A drone's computer and radio shed 33 W into a finned heat sink. We need the piece that guides outside air over it and keeps the rain in that air away from the electronics, 200 a year.

Measure z from the sink's underside and y toward the tail from the air grille's middle. The sink runs from y -28 to 70 and is 68 wide. Its fins span 53.8 and end at z 12, above a 2.5 base with screws at x ±31, y ±25. The grille is 80 x 39, in a ceiling at z 24; 1.5 mm foam there wants squeezing by a third. Two fans, 30 x 30 x 10, blow downward.

Air leaves through the tail, whose outer face is at y 120.5, over an edge at z -9. A 6 mm frame plate stands in the middle from y 77 to 96.5. Circuit boards begin at x ±47. A 3 mm hose can drain water when the nose is down.

The path bends, divides and changes section, which would take several moulded pieces. At 200 a year it is sintered in PA12 as one, with walls of 1.2 mm.

A box, 80.6 x 34.8 inside, collects air from the whole grille and holds both fans side by side. Its rim at z 23 leaves 1 mm for the foam.

Below, a tunnel 54.2 wide fits closely round the fins. Its roof clears them by 0.2, so air goes between the fins and not over them. The sink itself closes the tunnel's underside, with a bead of silicone all round the joint. The bead is needed: the duct stops 0.1 short of the sink in front and 0.2 behind, and water would seep through onto the computer and radio.

Behind the sink the floor drops to pass over the tail's edge and projects 4 mm, so water drips off outside. A pointed fairing leads air round the frame plate, which stands in a 7 mm slot. A gutter in front, with a hole for the hose, catches water when the nose points down. Bars cross the outlet 4.4 apart.

The part in FreeCAD (millimetres):

```python
"""Air duct. Two fans draw air through the whole grille and blow it along the fins, round the frame plate and out of the tail.
Rain leaves the same way over a drip edge or, nose down, by the gutter in front and a hose through the belly."""

import FreeCAD as App
import Part
from FreeCAD import Vector

TAIL_Y = 114
SEAM_Z = 385
TOP_Z = 421
WALL = 2
GRILLE_W = 80
GRILLE_Y = -6.5
WEB_T = 6
KEEL_END_Y = 90
TOWER_Y = 70.5
FOAM_GAP = 1
SINK_SCREWS = [(a * 31, b * 25) for a in (-1, 1) for b in (-1, 1)]
SINK_Z = 394
SINK_Y = (-28, 70)
SINK_BASE = 2.5
SINK_H = 12
SINK_FINS = 17
SINK_PITCH = 3.3
FIN_WALL = 1
FANS_X = (-15.2, 15.2)
FAN_S = 30
FAN_PITCH = 24
DUCT_WALL = 1.2
GUTTER_W = 1.8
HOSE_D = 3
NOZZLE_OUT = 4
CLEAR = {2: 2.4, 2.5: 2.9, 3: 3.4, 4: 4.5}

FLAT = App.Placement()
SIDE = App.Placement(Vector(), App.Rotation(Vector(1, 1, 1), 120))  # sketch x is y, sketch y is z, the normal is +x
FRONT = App.Placement(Vector(), App.Rotation(Vector(1, 0, 0), 90))  # sketch x is x, sketch y is z, the normal is -y


def outline(*corners):
    """A closed outline through the corners, counterclockwise."""
    points = [Vector(x, y, 0) for x, y in corners]
    return Part.Face(Part.makePolygon(points + points[:1]))


def both_sides(*corners):
    """The outline whose +x half has these corners."""
    return outline(*corners, *[(-x, y) for x, y in reversed(corners)])


def raised(sketch, low, high, plane=FLAT):
    """Extrudes the sketch from low to high along the plane's normal."""
    solid = sketch.extrude(Vector(0, 0, high - low))
    solid.translate(Vector(0, 0, low))
    return solid.transformed(plane.toMatrix())


def block(x0, x1, y0, y1, z0, z1):
    return Part.makeBox(abs(x1 - x0), y1 - y0, z1 - z0, Vector(min(x0, x1), y0, z0))


def rounds(spots, d, low, high, plane=FLAT):
    """Round bosses or holes from low to high along the plane's normal."""
    return [Part.makeCylinder(d / 2, high - low, Vector(x, y, low)).transformed(plane.toMatrix()) for x, y in spots]


TUNNEL_X, TUNNEL_Z = (SINK_FINS - 1) * SINK_PITCH / 2 + FIN_WALL / 2 + 0.2, SINK_H + 0.2  # inside of the duct over the fins
FAN_Z = TUNNEL_Z + DUCT_WALL
FAN_HOLES = [(a * FAN_PITCH / 2, b * FAN_PITCH / 2) for a in (-1, 1) for b in (-1, 1)]
FAN_LEADS_Y = (-12, 12)
DUCT_X_IN, DUCT_Y_IN, DUCT_TOP = GRILLE_W / 2 + 0.3, 17.4, TOP_Z - WALL - 1 - FOAM_GAP - SINK_Z
GUTTER_Y, DRAIN = SINK_Y[0] - GUTTER_W, (17, DUCT_WALL + HOSE_D / 2 + 0.25)

w, d, x, wall = DUCT_X_IN, DUCT_Y_IN, TUNNEL_X, DUCT_WALL
start, tail, sill = SINK_Y[1] + 0.2, TAIL_Y - GRILLE_Y, SEAM_Z + 0.2 - SINK_Z
end, tower = tail + NOZZLE_OUT, (TOWER_Y - GRILLE_Y - 0.5, KEEL_END_Y - GRILLE_Y + 0.5)


def floor(up):
    return [(start, up + 1), (tail - 10, sill + up), (end, sill + up)]


duct = raised(outline((GUTTER_Y - wall, 0), (SINK_Y[0] - 0.1, 0), (SINK_Y[0] - 0.1, SINK_BASE), (start, SINK_BASE), *floor(0), (end, FAN_Z), (GUTTER_Y - wall, FAN_Z)), -x - wall, x + wall, SIDE)
duct = duct.fuse(block(-w - wall, w + wall, -d - wall, d + wall, TUNNEL_Z, DUCT_TOP))
for sx, sy in SINK_SCREWS:
    pad = block(sx * 0.88, sx * 1.1, sy - 3, sy + 3, SINK_BASE, SINK_BASE + 2)
    duct = duct.fuse(pad.makeFillet(0.5, [e for e in pad.Edges if e.BoundBox.ZLength > 1]))
duct = duct.removeSplitter()
duct = duct.cut(raised(outline((GUTTER_Y, wall), (start, wall), *floor(wall + 0.1), (end, TUNNEL_Z), (GUTTER_Y, TUNNEL_Z)), -x, x, SIDE))
duct = duct.cut(block(-w, w, -d, d, FAN_Z, DUCT_TOP))
duct = duct.cut(rounds([(fan_x, 0) for fan_x in FANS_X], FAN_S - 2.4, TUNNEL_Z, FAN_Z))
for s in (1, -1):  # the fans' openings overhang the tunnel
    duct = duct.fuse(block(s * x, s * (x + 3), -9, 9, TUNNEL_Z - 1, TUNNEL_Z))
duct = duct.fuse(rounds([(fan_x + a, b) for fan_x in FANS_X for a, b in FAN_HOLES], 2.7, FAN_Z, FAN_Z + 4))
duct = duct.removeSplitter()
duct = duct.cut(rounds([(0, 1.2 - d)], 1.6, TUNNEL_Z, FAN_Z))

fairing = raised(both_sides((0.5, tower[0] - 5), (WEB_T / 2 + 0.5 + wall, tower[0] - 0.5), (WEB_T / 2 + 0.5 + wall, tower[1] + 0.5), (0.5, tower[1] + 8)), sill, FAN_Z)
fairing = fairing.cut(raised(outline((start, sill - 1), (end, sill - 1), *reversed(floor(0))), -x, x, SIDE))
duct = duct.fuse(fairing).removeSplitter()
duct = duct.cut(block(-WEB_T / 2 - 0.5, WEB_T / 2 + 0.5, *tower, sill, FAN_Z))

# bars across the outlet
duct = duct.fuse([block(5.4 * k - 0.5, 5.4 * k + 0.5, tail - 3, tail + 1, sill + wall, TUNNEL_Z) for k in range(-4, 5)])
duct = duct.cut(rounds([DRAIN], HOSE_D + 0.3, -GUTTER_Y, -GUTTER_Y + wall, FRONT))
duct = duct.cut(rounds([(y, FAN_Z + 3) for y in FAN_LEADS_Y], 3, -w - 2, -w + 1, SIDE))  # for the fans' leads, potted
duct = duct.cut(rounds(SINK_SCREWS, CLEAR[2.5], 0, SINK_BASE + 2))

result = duct.removeSplitter()
Part.show(result)
```
